Job: join the arc that carries two soldering irons to the lower end of the shaft that turns them.

The shaft ends in a 12 mm spigot, 22 mm long, under a 14 mm shoulder. Below it an M12 × 1 thread takes two nuts. The spigot has a flat 0.6 mm deep on its front, from 3 to 19 mm above the hub's underside. The arc is a plate 30 mm wide at the top, standing upright with its face 39 mm behind the shaft's axis. It has two 4.5 mm holes, 9 mm either side of the middle and 11 mm up. The irons hang in front of it, close to the axis.

The arc with its irons and tooling weighs about 31 N, and the shaft turns it with up to 1.2 N m. The irons' direction must be repeatable after dismantling. Each iron's lead needs an M4 anchor on its own side, 14 mm behind the axis and 6 mm up.

Yearly need: 200.

A plain block does this job: 51 × 30 × 22 mm, sawn from 6061-T6 flat bar, drilled in a jig and anodised. The height equals the spigot's, so the nuts clamp the block against the shoulder, and that grip carries the 1.2 N m.

Two M4 set screws from the front press on the flat, at 6 and 16 mm up. They find the same direction again after dismantling. The front face lies 12 mm from the axis, which leaves 6 mm of thread ahead of the bore.

The rear face stands 39 mm behind the axis and takes the arc on two M4 threads, 8 mm deep. The 31 N at that distance gives 1.2 N m. With 11 mm from the screws to the block's edge, each screw sees 1.2 / 0.011 / 2 = 55 N.

The leads' M4 threads enter 9 mm from either side. At 14 mm behind the axis they pass clear of the 12 mm bore.

The model, in CadQuery:

```python
"""Arc hub."""

import cadquery as cq

PITCH = {2: 0.4, 3: 0.5, 4: 0.7, 5: 0.8, 6: 1, 8: 1.25}  # ISO metric, coarse
LEAD_IN = 0.5
PX = (1, 0, 0)
BOTH = (-1, 1)


def pair(half, middle=0):
    return [middle - half, middle + half]


SPIGOT_D = 12
HUB_CLIP = (-14, 6)
HUB_H = 22
HUB_W = 30
HUB_SCREWS = pair(9)
HUB_SET = pair(5, 11)
ARC_X = -39
HOLDER_FRONT = 12


def tapped(point, way, m, depth):
    """Blind threads, with the tap drill three pitches deeper."""
    core, end = m - PITCH[m], depth + 3 * PITCH[m]
    tool = (
        cq.Workplane("XZ")
        .polyline([
            (0, 0),
            (m / 2, 0),
            (m / 2, depth),
            (core / 2, depth),
            (core / 2, end),
            (0, end + 0.3 * core),
        ])
        .close()
        .revolve(360, (0, 0, 0), (0, 1, 0))
    )
    return cq.Workplane(obj=tool.val().moved(cq.Plane(origin=point, normal=way).location))


hub = cq.Workplane("XY", origin=(ARC_X, 0, 0)).box(
    HOLDER_FRONT - ARC_X, HUB_W, HUB_H, centered=(False, True, False)
)

# A bore with its lead-in.
hub = (
    hub.faces(">Z")
    .workplane(origin=(0, 0, HUB_H))
    .hole(SPIGOT_D)
    .faces(">Z")
    .edges("%CIRCLE")
    .chamfer(LEAD_IN)
)

for s in BOTH:
    hub = hub.cut(tapped((HUB_CLIP[0], s * HUB_W / 2, HUB_CLIP[1]), (0, -s, 0), 4, 9))

hub = hub.cut(
    cq.Workplane("YZ", origin=(HOLDER_FRONT, 0, 0))
    .pushPoints([(0, z) for z in HUB_SET])
    .circle(4 / 2)
    .extrude(-HOLDER_FRONT)
)

for y in HUB_SCREWS:
    hub = hub.cut(tapped((ARC_X, y, HUB_H / 2), PX, 4, 8))

result = hub
```
